Background: a gearmotor tips a 5 kg parcel on a robot's tray through one open gear stage. This is the driving gear, 3,000 a year. Datum: gearbox face, distances outward along its shaft.

- Shaft: 10 mm diameter, shoulder at 4 mm, groove for a retaining ring starting at 25 mm.
- Key: 3 × 3 × 16 with round ends, centred at 15 mm, standing 1.2 mm out of the shaft.
- Mating gear: 53 teeth, module 1.5, 20°, teeth from 6 to 21 mm, centres 52.5 mm apart.
- Torque on the mating gear: 9.6 Nm in each stroke, 20 Nm at the motor's limit, in both directions.
- The gearbox bearing should see as little overhang as possible.
- Greased, under a cover; slight play is allowed, jamming is not.

The centres fix the tooth count: 2 × 52.5 / 1.5 − 53 = 17. A small gear that reverses under load wants hard flanks, so it is C45, turned, hobbed and hardened.

The part fills the 21 mm between shoulder and retaining ring, so it needs no spacer. The teeth take only 12 mm of that, from 6 to 18 mm off the gearbox, which puts the load's middle 12 mm out. The rest is a plain 18 mm hub.

At the motor's limit the teeth carry 20 / 0.03975 = 503 N. With a form factor of 0.3 the root sees 503 / (12 × 1.5 × 0.3) = 93 MPa, and 45 MPa in a normal stroke.

The key then carries 6.4 Nm / 5 mm = 1,280 N on 13 × 1.2 mm of flank, or 82 MPa. Over the keyway 4.5 mm of steel remains below the teeth and 2.6 mm in the hub.

Each tooth is thinned by 0.06 mm for play, and the bore has a 0.4 mm lead-in at the gearbox end.

The model, in build123d:

```python
"""Pinion. Its end at the shaft's shoulder is z = 0, 4 mm out from the gearbox face; z points outward."""

import math
from build123d import *

def polar(r, angle, about=(0, 0)):
    return (about[0] + r * math.cos(math.radians(angle)), about[1] + r * math.sin(math.radians(angle)))


OUTPUT_D = 10
OUTPUT_KEY = (3, 16)
MODULE = 1.5
PINION_TEETH = 17
BACKLASH = 0.06
PINION_L, PINION_HUB_D, PINION_FROM, PINION_TO = 21, 18, 2, 14  # the teeth lie next to the gearbox's bearing
UP = (Align.CENTER, Align.CENTER, Align.MIN)


def keyway_top(bore, key):
    return bore / 2 + {3: 1.4, 4: 1.8, 5: 2.3}[key[0]]  # DIN 6885


def keyway(bore, key):
    return Solid.make_box(keyway_top(bore, key), key[0], 200, Plane((0, -key[0] / 2, -100)))


def gear_face(teeth):
    """Involute teeth of 20 degrees, the first on +x."""
    pitch, pressure = MODULE * teeth / 2, math.radians(20)
    base, tip, root = pitch * math.cos(pressure), pitch + MODULE, pitch - 1.25 * MODULE

    def half_angle(r):
        roll = math.acos(min(base / r, 1))
        return math.degrees((math.pi * MODULE / 2 - BACKLASH) / (2 * pitch) + math.tan(pressure) - pressure - math.tan(roll) + roll)

    start = base if base > root + 0.2 else root
    radii = [start + (tip - start) * k / 5 for k in range(6)]
    edges = []
    for middle in (360 * k / teeth for k in range(teeth)):
        for side in (-1, 1):
            edges.append(Edge.make_spline([Vector(polar(r, middle + side * half_angle(r))) for r in radii]))
            if start > root:
                edges.append(Edge.make_line(*[polar(r, middle + side * half_angle(r)) for r in (root, start)]))
        edges.append(Edge.make_three_point_arc(*[polar(tip, middle + side * half_angle(tip)) for side in (-1, 0, 1)]))
        edges.append(Edge.make_three_point_arc(*[polar(root, middle + a) for a in (half_angle(root), 180 / teeth, 360 / teeth - half_angle(root))]))
    return Face(Wire.combine(edges)[0])


with BuildPart() as pinion:
    Cylinder(PINION_HUB_D / 2, PINION_L, align=UP)
    extrude(Pos(0, 0, PINION_FROM) * gear_face(PINION_TEETH), PINION_TO - PINION_FROM, dir=(0, 0, 1))
    with Locations(Rot(180, 0, 0)):
        CounterSinkHole(OUTPUT_D / 2, OUTPUT_D / 2 + 0.4, counter_sink_angle=90)
    add(keyway(OUTPUT_D, OUTPUT_KEY), mode=Mode.SUBTRACT)

result = pinion.part
```
